The control cabinet of a mobile robot carries a parts deck and a robot arm on four uprights. All four should be the same piece.

Heights are from the base plate's top:
- The upright stands on an 8 mm foot plate and carries a rail of 40 mm square tube, whose underside is at 360 mm. It is welded to both.
- Its centre lies 263 mm sideways and 345 mm lengthwise from the cabinet's middle.
- On the right side a removable 2 mm panel lies against the two uprights, its inner face 283 mm from the middle. Each upright there takes two M4 screws from outside, at 40 and 330 mm, on its centre line.
- On the left a door opening ends 321 mm lengthwise from the middle and must stay clear.
- Worst load per upright: 1,200 N down and 50 N sideways at the top.
- 480 a year.

The panel's face lies 20 mm from the upright's centre, and the rail above is 40 mm wide. A 40 mm square tube matches both and stays 4 mm clear of the door opening. I saw S235 tube with a 2 mm wall to 352 mm, the distance from foot plate to rail.

Strength isn't the issue. The 1,200 N on 294 mm² gives 4 MPa, and 50 N at the top adds 50 × 352 / 3,470 = 5 MPa. The 2 mm wall is there to weld easily.

It is too thin for a lasting M4 thread, though, with fewer than three turns. So one face has two 6 mm holes for M4 rivet nuts, 32 and 322 mm from the lower end. Every post gets them, although the left pair doesn't use them: one piece then fits all four corners. The post is powder coated after welding.

The model, in CadQuery:

```python
"""Post. It stands along z, and z = 0 is its middle, 184 above the base plate's top. The heights CABINET_Z (that top), FRAME_TOP and PANEL_SCREWS_Z are from the floor."""

import cadquery as cq

RIVET_NUT = (6, 10)
CABINET_Z = 300
STEEL = 8
TUBE = 40
TUBE_WALL = 2
FRAME_TOP = 700
PANEL_SCREWS_Z = (340, 630)

POST_Z = CABINET_Z + STEEL
POST_LENGTH = FRAME_TOP - TUBE - POST_Z
holes = [(0, z - POST_Z - POST_LENGTH / 2) for z in PANEL_SCREWS_Z]

bore = (
    cq.Workplane("XY")
    .box(TUBE - 2 * TUBE_WALL, TUBE - 2 * TUBE_WALL, POST_LENGTH)
    .edges("|Z")
    .fillet(TUBE_WALL)
)
tube = (
    cq.Workplane("XY")
    .box(TUBE, TUBE, POST_LENGTH)
    .edges("|Z")
    .fillet(2 * TUBE_WALL)
    .cut(bore)
    .copyWorkplane(cq.Workplane("YZ", origin=(TUBE / 2, 0, 0)))
    .pushPoints(holes)
    .hole(RIVET_NUT[0], TUBE_WALL)
)

result = tube
```
